- The hard core inside a tailplane, through which it is fixed on top of a fin.
- Datum: the front face of the tailplane's 4 mm spar, on the centre line and chord plane.
- Four 12 mm posts meet it from below, 63 and 123 mm ahead, 13 mm each side. Their tops are 10 mm under the chord plane, and M5 screws come down through them from above.
- Wires rise from a plug 93 mm ahead and leave to both sides along the chord plane. A beacon stands on the upper skin, 34 mm ahead; its lead rises from the same plug and runs aft to it, 16 mm above the chord plane.
- On the centre line the skins are about 27 mm apart at 133 mm ahead, slightly less to each side, and wider further aft. They must not be squeezed.
- A rib is bonded to each flank.
- Load: 330 N of lift, or 73 N·m of roll.
- 12 needed yearly.

Thin plastic skins can't stand under screw heads, so the clamping runs metal to metal: screw, block, post. The block is milled from 6061, 133 × 48 × 20 mm. At 20 mm thick it leaves over 2.5 mm to each skin at its front end, so nothing presses on them.

Four 5.5 mm holes take the M5 screws. Two M6 threads in the rear face, 32 mm apart and 14 mm deep, bolt it to the spar. The roll puts 73 / 0.032 = 2.3 kN of shear on each, which M6 screws carry easily.

A 40 × 24 mm window over the plug gives the wires room to turn, and a 10 mm cross hole leads them out to both sides. The beacon's lead rises through this window too and runs aft over the block. A second window, 34 × 18 mm, saves weight and leaves room under the beacon. The flanks stay flat and 20 mm high, as bonding faces for the ribs.

CAD program (OpenSCAD, mm):

```openscad
// Tailplane block. Bolted to the spar.
//
// x runs aft from the aircraft's nose, so the spar's front face is at x = 2438; z = 0 is the chord plane, with z up.

$fn = 96;
eps = 0.01;

PORT = -1;
STARBOARD = 1;
SIDES = [PORT, STARBOARD];
CLEAR_5 = 5.5;  // clearance hole
PITCH_6 = 1;

TAILPLANE_X = 2520;
TAIL_SPAR_X = -80;
TAIL_SPAR = 4;
TAIL_BLOCK_HALF = 24;
TAIL_SCREWS = [for (x = [2315, 2375], y = [-13, 13]) [x, y]];
TAIL_PLUG_X = 2345;
BEACON_X = 2404;
TAIL_BLOCK_X = 2305;
TAIL_BLOCK = 20;
TAIL_BOLT_Y = 16;
TAIL_THREAD = 14;

TAIL_BLOCK_BACK = TAILPLANE_X + TAIL_SPAR_X - TAIL_SPAR / 2;
TAIL_WIRE_D = 10;

// Tapped hole, with the tap drill's run-out and point under the thread.
module blind_thread(d, pitch, depth) {
    core = (d - pitch) / 2;
    end = depth + 2 * pitch;
    rotate_extrude()
        polygon([
            [0, eps], [0, -end - core / tan(59)], [core, -end],
            [core, -depth], [d / 2, -depth], [d / 2, eps]
        ]);
}

module window(x, width, height, radius) {
    translate([x, 0])
        offset(r = radius)
            square([width - 2 * radius, height - 2 * radius], center = true);
}

difference() {
    linear_extrude(height = TAIL_BLOCK, center = true)
        difference() {
            window((TAIL_BLOCK_X + TAIL_BLOCK_BACK) / 2, TAIL_BLOCK_BACK - TAIL_BLOCK_X, 2 * TAIL_BLOCK_HALF, 2);
            window(TAIL_PLUG_X, 40, 24, 7);
            window(BEACON_X, 34, 18, 7);
            for (spot = TAIL_SCREWS)
                translate(spot)
                    circle(d = CLEAR_5);
        }

    // Wire way
    translate([TAIL_PLUG_X, 0, 0])
        rotate([90, 0, 0])
            cylinder(d = TAIL_WIRE_D, h = 2 * TAIL_BLOCK_HALF + 2, center = true);

    // Bolts to the spar
    for (side = SIDES)
        translate([TAIL_BLOCK_BACK, side * TAIL_BOLT_Y, 0])
            rotate([0, 90, 0])
                blind_thread(6, PITCH_6, TAIL_THREAD);
}
```
